Everything that steadies our quadcopter's camera hangs from this part, about 30 g in all. Origin: the yaw axis; y toward the tail; z from the ground; mm.

Four soft dampers hold it up, 0.3 N/mm each. Their necks, Ø4, grip a 1.2 thick edge at z 49.5, at (±16, 11) and (±16, −9).

The yaw motor, Ø11, hangs below with its fixed face up at z 43.9. It takes M1.6 screws at x ±3.6, driven from above, and a bundle of cables comes up through its 3.4 bore. Round the motor turns a cup, Ø24, with its rim at z 42.2. On the rim, toward the tail, stands a lug 12° wide and 3.5 high. Yaw must end 30° to each side.

A controller board lies on top, underside z 54.4, with thread-forming 1.7 screws at x ±10. The hull's deck below ends at z 44.2 and has a Ø27 hole round the axis. 30,000 a year.

Four dampers at z 49.5 and a motor at z 43.9 call for a plate with a well in it. The plate is 38.8 × 26.8 mm and 1.2 mm thick, which suits the dampers' necks. The well is about 13.4 mm wide at its foot and reaches down into the hull's hole, to the motor. Its floor is 1.2 mm thick, and a slot of 3.8 × 7 mm in it passes the cables.

I mould it in glass-filled nylon, because a plate that flexes would add its own wobble to the dampers'. Under 30 g they sag 0.29 N / 1.2 N/mm = 0.24 mm.

Two pegs under the plate stop the yaw. They stand 42° to each side of the tail, and each is about 12° wide. With half a peg and half the moving lug taken off, that leaves 30°.

Two bosses carry the controller board 3.7 mm above the plate.

The part in CadQuery (millimetres):

```python
"""Gimbal plate."""

import math
import cadquery as cq

WALL = 1.2
DRAFT = math.tan(math.radians(0.8))
PILOT_D = 1.3
BOSS_D = 3.9
M16_CLEAR_D = 1.8
GIMBAL_Y, GIMBAL_Z, YAW_BACK = -69, 21, 9
SERVO_L = 5.5
SERVO_BORE = 3.4
SERVO_SCREW_R = 3.6
YAW_RANGE = 25
OVERTRAVEL = 5
YAW_LUG = 6
CUP_D, CUP_BOTTOM, CUP_TOP = 24, 16.2, 21.2
PLATE_Z = 49.5
DAMPERS = [(16, -49), (16, -69)]
DAMPER_NECK = 4
CONTROLLER_Z, CONTROLLER_SCREW_X = 54.4, 10
SIDES = (1, -1)


def post(x, y, z0, z1, d, slope):
    """A round pin, d across at z0, that narrows toward z1 by slope."""
    length = abs(z1 - z0)
    return cq.Workplane(
        obj=cq.Solid.makeCone(
            d / 2, d / 2 - slope * length, length, cq.Vector(x, y, z0), cq.Vector(0, 0, z1 - z0)
        )
    )


def boss(x, y, tip, root, d=BOSS_D):
    """A drafted boss, d across at its tip."""
    return post(x, y, tip, root, d, -DRAFT)


def polar(r, angle):
    return r * math.cos(math.radians(angle)), r * math.sin(math.radians(angle))


YAW_TOP = GIMBAL_Z + CUP_BOTTOM + WALL + SERVO_L


def make_gimbal_plate():
    """Rides on the four dampers; built about the yaw axis."""
    (x, rear), (_, front) = ((a, b - GIMBAL_Y - YAW_BACK) for a, b in DAMPERS)
    plate = (
        cq.Workplane("XY", origin=(0, (front + rear) / 2, PLATE_Z))
        .rect(2 * (x + 3.4), rear - front + 2 * 3.4)
        .extrude(WALL)
        .edges("|Z")
        .fillet(3.4)
        .faces(">Z")
        .workplane()
        .rect(2 * x, rear - front, forConstruction=True)
        .vertices()
        .hole(DAMPER_NECK)
    )

    plate = plate.union(post(0, 0, YAW_TOP, PLATE_Z + 0.1, 13.4, -0.1))
    for side in SIDES:
        plate = plate.union(boss(side * CONTROLLER_SCREW_X, 0, CONTROLLER_Z, PLATE_Z + 0.5))
        lug = polar(CUP_D / 2 - 0.55, 90 + side * (YAW_RANGE + OVERTRAVEL + 2 * YAW_LUG))
        plate = plate.union(
            boss(*lug, GIMBAL_Z + CUP_TOP + 1, PLATE_Z + 0.1, CUP_D * math.radians(YAW_LUG) - 0.1)
        )

    way = (
        cq.Workplane("XY", origin=(0, 0, 40))
        .rect(SERVO_BORE + 0.4, 7)
        .extrude(10)
        .edges("|Z")
        .fillet(1.8)
    )
    servo_screws = (
        cq.Workplane("XY", origin=(0, 0, 40))
        .pushPoints([(side * SERVO_SCREW_R, 0) for side in SIDES])
        .circle(M16_CLEAR_D / 2)
        .extrude(YAW_TOP + 2 - 40)
    )
    pilots = (
        cq.Workplane("XY", origin=(0, 0, CONTROLLER_Z + 0.1))
        .pushPoints([(side * CONTROLLER_SCREW_X, 0) for side in SIDES])
        .circle(PILOT_D / 2)
        .extrude(-(5.2 + 0.1))
    )
    return (
        plate.cut(post(0, 0, YAW_TOP + WALL, PLATE_Z + 2, 11.2, -0.1))
        .cut(way)
        .cut(servo_screws)
        .cut(pilots)
    )


result = make_gimbal_plate()
```
